The limit lever of an electric chain hoist rocks 7° each way on this pivot.

- Fixed fork: two 2 mm legs, outer faces 30.6 mm apart, holes 4.1 mm.
- Lever: two 2 mm flanges outside the fork, outer faces 36 mm apart, holes 4.1 mm.
- Fitting: the pivot goes in along its own axis with fork and lever in place, through a 4.5 mm hole in a side wall. The side walls' inner faces are 80 mm apart; between them there is access from the back.
- Load: two springs push the lever down with 2 × 11.2 N/mm × 3 mm = 67 N, 27 mm to one side of the middle. The chain's force goes into separate stops.
- It must not work its way out, and must come out for service.
- Damp air, no regular oiling.
- 4,000 a year.

What decides this pin is its way in: a 4.5 mm hole in the side wall. A head wide enough to hold it would not pass, so the pin is plain and takes a clip at each end once it is through.

It is 4 mm ground bar of free-cutting steel, 41.6 mm long. The ground surface serves as the bearing, so only the ends and two grooves are turned. The grooves are 3.2 mm in diameter and 0.65 mm wide. Their inner edges lie 36.8 mm apart, which leaves the lever's 36 mm a total of 0.8 mm to move freely. Chamfers of 0.3 mm lead the pin through four holes in a row.

The springs push on one side, so the nearer flange carries 67 × (27 + 17) / 34 = 87 N. In shear that is 87 / 12.6 = 7 N/mm². The grooves lie outside the flanges, where this load does not reach. Zinc plating protects the pin from damp.

The part in build123d (millimetres):

```python
"""Lever pin."""

from build123d import *

LEAD_IN = 0.5
CLIP_X = 18.4


def turned(profile, at=Plane.XY, mode=Mode.ADD):
    """Revolves (radius, height) corners about the normal of one plane or several. A pair of points is an arc through the first; a third number rounds that corner."""
    with BuildSketch() as half:
        with BuildLine():
            here = profile[0][:2]
            for step in [*profile[1:], profile[0]]:
                if isinstance(step[0], tuple):
                    ThreePointArc(here, *step[:2])
                    here = step[1]
                else:
                    Line(here, step[:2])
                    here = step[:2]
        make_face()
        for corner in profile:
            if len(corner) > 2:
                fillet(half.vertices().sort_by_distance(corner[1] if isinstance(corner[0], tuple) else corner[:2])[0], corner[2])
    solid = revolve(Plane.XZ * half.sketch, Axis.Z, mode=Mode.PRIVATE).solid()
    add([solid.moved(plane.location) for plane in (at if isinstance(at, list) else [at])], mode=mode)


def stepped(start, steps, lead=LEAD_IN):
    """The profile of a shaft from (diameter, end) steps, with a lead-in at both ends."""
    corners = []
    for d, end in steps:
        corners += [(d / 2, start), (d / 2, end)]
        start = end
    (r0, z0), (r1, z1) = corners[0], corners[-1]
    return [(0, z0), (r0 - lead, z0), (r0, z0 + lead), *corners[1:-1], (r1, z1 - lead), (r1 - lead, z1), (0, z1)]


with BuildPart() as pin:
    turned(stepped(-CLIP_X - 2.4, [(4, -CLIP_X - 0.65), (3.2, -CLIP_X), (4, CLIP_X), (3.2, CLIP_X + 0.65), (4, CLIP_X + 2.4)], 0.3))

result = pin.part
```
